Design the upright of a small bench press for indoor use, 25 a year. Heights are from its lower end. It stands in a socket 20.4 mm square and 28 mm deep, held by M5 screws from the front and the left. Ball rails 12 mm wide and 250 mm long lie on its left and right faces, 20 mm apart back to back, from 28 mm up; each takes four M3 screws at 50 mm spacing on its centre line. Two plates that carry belt idlers are bolted to the front and rear faces, 20 mm apart, with M5 screws 10 and 26 mm below the upper end. Pressing bends the upright with 3.6 N m, applied at up to 244 mm, and it should lean no more than about 0.1 degree. The workshop has a saw but no budget for machining.

All four faces carry something on their centre lines, at 20 mm across. Slotted 20 x 20 profile in 6063-T6 offers exactly that: nuts slide along the 6 mm slots to wherever a screw is wanted, so the only work is two saw cuts.

The rails end 278 mm up, so the column is 280 mm long.

Stiffness is ample. The section has about 7,400 mm⁴, so 3.6 N m gives 3,600 × 10 / 7,400 = 5 MPa. Over the 216 mm from the socket to the highest working position it leans 3,600 × 216 / (70,000 × 7,400) = 0.0015 rad, or 0.09 degree.

The slots are 6.1 mm deep from the face, which limits how far the M5 screws may reach in before they bottom instead of clamping.

The model, in build123d:

```python
"""Column."""

from build123d import *

PROFILE = 20
PROFILE_R = 1.5
PROFILE_BORE = 4.2
SLOT_W = 6.2
SLOT_LIP = 1.8
SLOT_ROOM = 11
SLOT_KNEE = 3.3
SLOT_DEPTH = 6.1  # no M5 screw reaches deeper than 5, so that each clamps before it can bottom
COLUMN_L = 280
HALF = PROFILE / 2


def slot_outline():
    """The corners of the slot in the profile's +x face."""
    floor = SLOT_ROOM / 2 - (SLOT_DEPTH - SLOT_KNEE)
    flank = [(HALF, SLOT_W / 2), (HALF - SLOT_LIP, SLOT_W / 2), (HALF - SLOT_LIP, SLOT_ROOM / 2), (HALF - SLOT_KNEE, SLOT_ROOM / 2), (HALF - SLOT_DEPTH, floor)]
    return [(x, -y) for x, y in flank] + flank[::-1]


def profile_section():
    with BuildSketch() as section:
        RectangleRounded(PROFILE, PROFILE, PROFILE_R)
        with PolarLocations(0, 4):
            Polygon(*slot_outline()[::-1], align=None, mode=Mode.SUBTRACT)
        Circle(PROFILE_BORE / 2, mode=Mode.SUBTRACT)
    return section.sketch


section = profile_section()
with BuildPart() as column:
    extrude(section, COLUMN_L)

result = column.part
```
